A fitter reads a control valve's opening from a disc that moves with its stem. Design the scale beside the disc. Heights are from the yoke's seat on the valve.

- Disc: 48 mm across and 1 mm thick. Its middle is at 80.5 mm when shut and 19.1 mm higher when open.
- After the stem is set, the shut position may lie up to 1.5 mm lower or 10 mm higher. The scale must follow it.
- Fixing: a flat lug on the yoke's leg with three M3 holes, 40 mm from the stem axis, at 80, 91 and 103 mm. The upper two take the screws.
- The scale must not touch the disc.
- It should be readable at arm's length for years, in damp and after washing. There is no load beyond the screws.
- 3,000 a year.

Marks that are printed wash off, so I engrave them. The scale is laser cut from 1 mm 5052 aluminium, with the ticks marked on the same machine. Red anodising protects it and makes it easy to find. But it turns the ticks as red as the plate, and such fine lines, red on red, can't be relied on at arm's length. So after anodising I have their 0.3 mm depth filled with white epoxy paint and the face wiped clean; the paint lies in the grooves, where washing hardly rubs it.

Seven ticks divide the 19.1 mm stroke into six steps of 3.18 mm. They are 0.3 mm wide and alternate between 5 and 3 mm long, so the eye can count them. They lie along the edge nearest the disc.

The plate is 19 × 36 mm with rounded corners. Its edge ends 27.5 mm from the stem axis, 3.5 mm short of the disc.

One slot, 29 mm long and 3.6 mm wide, takes both screws. With the screws 12 mm apart it slides 14 mm in all: 2 mm down and 12 mm up from nominal, which covers the setting range. Two screws in one slot also keep it upright.

The part in CadQuery (millimetres):

```python
"""Travel scale."""

import cadquery as cq

TRAVEL = 19.1
YOKE_Z = 80
DISC_Z = 160
DISC_T = 1
SMALL_D = 3
SCALE_W, SCALE_H, SCALE_T, SCALE_LEFT, SCALE_LOW, TICKS = 19, 36, 1, 6.5, 74, 7


def scale_ticks():
    """Start and end of each tick, an eighth of an inch apart; the lowest faces the disc when the valve is shut."""
    edge, low = SCALE_W - SCALE_LEFT - 0.8, DISC_Z + DISC_T / 2 - YOKE_Z - SCALE_LOW
    return [((edge - (3 if k % 2 else 5), y), (edge, y)) for k in range(TICKS) for y in [low + k * TRAVEL / (TICKS - 1)]]


def scale_blank():
    """Origin on the lower edge, under the slot."""
    return (
        cq.Workplane("XY")
        .box(SCALE_W, SCALE_H, SCALE_T, centered=False)
        .translate((-SCALE_LEFT, 0, 0))
        .edges("|Z and >X")
        .fillet(6)
        .edges("|Z and <X")
        .fillet(5)
        .faces(">Z")
        .workplane(origin=(0, SCALE_H / 2, 0))
        .slot2D(SCALE_H - 7, SMALL_D + 0.6, 90)
        .cutThruAll()
    )


scale_plate = scale_blank()
# The ticks are grooves, filled with white epoxy paint after anodising
for start, end in scale_ticks():
    tick = (
        cq.Workplane("XY", origin=(start[0], start[1], SCALE_T - 0.3))
        .box(end[0] - start[0], 0.3, 0.3, centered=(False, True, False))
    )
    scale_plate = scale_plate.cut(tick)

result = scale_plate
```
